Door for a machine's electrical cabinet, hinged on the left seen from outside; the same door also closes the air cabinet. 60 a year.

Datum: centre of the door's outer face, x right, y up.

- It fills a space 676 x 1186 with a gap of 3 all round.
- Hinges: M6 studs at x −320.5, y 510 and −470.
- Latch: a 22 mm threaded body at x 285, y 0.
- Sealing face of the frame: 21.5 behind the datum. A seal 5 high goes on the door's edge and is to be squeezed by 1.5.
- Cooling: a roof fan draws 300 m³/h in through the door, low down, at 5 m/s or less. A filter mat 500 x 190 is stuck inside, centred at y −455.
- No finger may reach through.
- Dry, dusty hall.

With a gap of 3 the door is 670 x 1180. A flat sheet that size would flap, so all four edges are folded back into a rim. The rim's depth follows from the seal: 21.5 − 5 + 1.5 = 18.

Folding alone would leave the rim open at its four corners: a gap of 2.8 between the folded edges would let dust in past the seal and the filter. So each corner is welded shut over the full 18 after folding, and ground flush before coating. A copper bar held inside carries the weld across the gap and keeps it as thin as the sheet, so that the seal clips on there too.

The air comes in through 16 slots of 200 x 6, in two columns of eight behind which the filter fits. They open about 191 cm², so 300 m³/h passes at 4.4 m/s. Slots 6 wide keep fingers out.

The hinge holes are 6.6 and the latch hole 22.5, all cut in the flat with the slots.

DC01 sheet, 2 thick, folds cleanly and takes powder coating. Laser and brake need no special tools for 60 doors a year.

The part in build123d (millimetres):

```python
"""Left hung door. The rim's corners are welded shut after folding, and ground flush."""

import math
from build123d import *

LEFT, RIGHT = SIDES = (-1, 1)
CLEAR = {4: 4.5, 5: 5.5, 6: 6.6, 8: 9, 10: 11, 12: 13.5, 16: 17.5, 20: 22}  # ISO 273
SHEET = 2
PEDESTAL_DOOR = (472, 750)
CABINET_DOOR = (670, 1180)
CABINET_HINGES = 490
VENT_L, VENT_W, VENT_GAP, VENT_PITCH, VENT_ROWS, VENT_RISE = {PEDESTAL_DOOR: 150, CABINET_DOOR: 200}, 6, 70, 22, 8, 135
DOOR_GAP = 3
DOOR_DEPTH = 18
HINGE_STUD = 16
LATCH_IN = 50
BUTTON_HOLE = 22.5  # 22 mm devices


def middle(span):
    return (span[0] + span[1]) / 2


def length(span):
    return span[1] - span[0]


def outline(points):
    """A closed sketch through (x, y) or (x, y, corner radius)."""
    marks = []
    for before, here, after in zip(points[-1:] + points[:-1], points, points[1:] + points[:1]):
        at = Vector(*here[:2])
        if len(here) == 2:
            marks.append([at])
            continue
        a, b = (Vector(*before[:2]) - at).normalized(), (Vector(*after[:2]) - at).normalized()
        half = math.acos(a.dot(b)) / 2
        leg = here[2] / math.tan(half)
        marks.append([at + a * leg, at + (a + b).normalized() * (here[2] / math.sin(half) - here[2]), at + b * leg])
    with BuildSketch() as sketch:
        with BuildLine():
            for mark, following in zip(marks, marks[1:] + marks[:1]):
                if len(mark) == 3:
                    ThreePointArc(*mark)
                if (mark[-1] - following[0]).length > 1e-6:
                    Line(mark[-1], following[0])
        make_face()
    return sketch.sketch


def folded(points, t=SHEET):
    """Section of a sheet that lies to the right of the points; inner bend radius t."""
    ways = [(Vector(*b) - Vector(*a)).normalized() for a, b in zip(points, points[1:])]
    normals = [Vector(w.Y, -w.X) for w in ways]
    shifts = [normals[0], *((a + b) / (1 + a.dot(b)) for a, b in zip(normals, normals[1:])), normals[-1]]
    beside = [(p[0] + s.X * t, p[1] + s.Y * t) for p, s in zip(points, shifts)]
    radii = [2 * t if a.cross(b).Z < 0 else t for a, b in zip(ways, ways[1:])]
    return outline([points[0], *((*p, r) for p, r in zip(points[1:], radii)), points[-1],
                    beside[-1], *((*p, 3 * t - r) for p, r in zip(beside[-2::-1], radii[::-1])), beside[0]])


def boss(d, z, points=((0, 0),), mode=Mode.ADD):
    with Locations(*[(x, y, middle(z)) for x, y in points]):
        Cylinder(d / 2, abs(length(z)), mode=mode)


def drill(d, z, points=((0, 0),)):
    boss(d, z, points, Mode.SUBTRACT)


size = CABINET_DOOR
hinge = LEFT
rise = CABINET_HINGES

w, h = size[0] / 2, size[1] / 2
with BuildPart() as weld:  # carries the folded edge round a corner
    revolve(Plane.XZ * folded([(0, 0), (2 * SHEET, 0), (2 * SHEET, -DOOR_DEPTH)]), Axis.Z, 90)
with BuildPart() as pan:
    extrude(Plane.XZ * folded([(-w, -DOOR_DEPTH), (-w, 0), (w, 0), (w, -DOOR_DEPTH)]), amount=h - 2 * SHEET, both=True)
    extrude(Plane.YZ * folded([(-h, -DOOR_DEPTH), (-h, 0), (h, 0), (h, -DOOR_DEPTH)]), amount=w - 2 * SHEET, both=True)
    with Locations(*[Pos(x * (w - 2 * SHEET), y * (h - 2 * SHEET), 0) * Rot(0, 0, turn) for x, y, turn in ((1, 1, 0), (-1, 1, 90), (-1, -1, 180), (1, -1, 270))]):
        add(weld.part)
    drill(BUTTON_HOLE, (0, -SHEET), [(-hinge * (w - LATCH_IN), 0)])
    drill(CLEAR[6], (0, -SHEET), [(hinge * (w + DOOR_GAP / 2 - HINGE_STUD), y + 20) for y in (-rise, rise)])
    with BuildSketch():
        with Locations((0, VENT_RISE - h)):
            with GridLocations(VENT_L[size] + VENT_GAP, VENT_PITCH, 2, VENT_ROWS):
                SlotOverall(VENT_L[size], VENT_W)
    extrude(amount=-SHEET, mode=Mode.SUBTRACT)

result = pan.part
```
